The robot's arm has to stand higher than the frame it is bolted to. Design the column between the two.

Datum: the arm's upright axis, on top of the lower plate. The upper plate's underside is 156 mm above it. Both plates are 8 mm thick, with four countersunk M6 x 20 screws each, at x and y = ±20 mm. An enclosure's wall stands 50 mm behind the axis. Rainwater from the arm's base drips through a 4.5 mm hole in the upper plate at x = -32.5, y = 8 mm. It has to fall clear of the column.

The arm bends the column with up to 40 N m in any direction and twists it with 30 N m. Any give here shows up magnified at the hand. It stands in the open. We build five a year.

Stiffness and good threads at the corners decide this one; strength hardly matters. A hollow 60 x 60 mm aluminium profile with a solid block in each corner gives both. Each block has a 5 mm port at ±20 mm, the tapping size for M6, so the ends only need sawing square and tapping 15 mm deep.

The drip hole sets the width. Its edge is 30.25 mm from the axis and the column's face is at 30 mm, so the hole clears it by 0.25 mm. That isn't enough for the water: a drop that hangs from the bare hole spreads further than that, touches the column and runs down the outside. So the upper plate's designer is asked for a 4 mm tube, bonded into the hole flush with the plate's top. Below the plate it bends outward and slopes down to its end, so that the drops fall at least 10 mm from the column's face. Centred in the hole, the tube clears that face by 32.5 - 2 - 30 = 0.5 mm, so the column needs no cut for it. The plate doesn't have this tube yet. It has to be in before this is built, or the water runs down the column.

The section's second moment is about 667,000 mm⁴, so 40 N m gives at most 40,000 × 41 / 667,000 = 2.5 MPa, at a corner, and bends the top by about 0.01 mm. When the arm leans over a corner, one screw takes most of it: 40 N m / 56.6 mm = 707 N, which is light for M6. 6063-T6 stands the weather bare.

The model, in FreeCAD:

```python
"""Arm post."""

import FreeCAD as App
import Part
from FreeCAD import Vector

RAIL_Z = (208, 238)
ARM_Y, POST, POST_PORTS, POST_PLATE_T, FOOT_Z = 175, 60, 20, 8, 410
POST_Z = (RAIL_Z[1] + POST_PLATE_T, FOOT_Z - POST_PLATE_T)
POST_SCREWS = [(x * POST_PORTS, ARM_Y + y * POST_PORTS) for x in (-1, 1) for y in (-1, 1)]
UP, DOWN = Vector(0, 0, 1), Vector(0, 0, -1)


def span(pair):
    return pair[1] - pair[0]


def prism(corners, height, radius):
    """An upright prism through corners (x, y), its upright edges rounded."""
    points = [Vector(x, y, height[0]) for x, y in corners]
    face = Part.Face(Part.makePolygon(points + points[:1]))
    solid = face.extrude(UP * span(height))
    return solid.makeFillet(radius, [e for e in solid.Edges if e.BoundBox.ZLength > span(height) / 2])


def tapped(at, along, m, length):
    return Part.makeCylinder(m / 2, length, Vector(*at), along)


POST_OUTLINE = [(x * POST / 2, y * POST / 2) for x, y in ((1, 1), (-1, 1), (-1, -1), (1, -1))]
POST_ROOM = [(x * a - y * b, x * b + y * a) for a, b in ((1, 0), (0, 1), (-1, 0), (0, -1)) for x, y in ((26, 14), (14, 14), (14, 26))]
POST_HOLES = [tapped((x, y - ARM_Y, z), way, 6, 15) for z, way in ((0, UP), (span(POST_Z), DOWN)) for x, y in POST_SCREWS]

part = prism(POST_OUTLINE, (0, span(POST_Z)), 4)
part = part.cut(prism(POST_ROOM, (0, span(POST_Z)), 2))
for x, y in POST_SCREWS:
    part = part.cut(Part.makeCylinder(5 / 2, span(POST_Z), Vector(x, y - ARM_Y, 0)))
for hole in POST_HOLES:
    part = part.cut(hole)

result = part.removeSplitter()
Part.show(result)
```
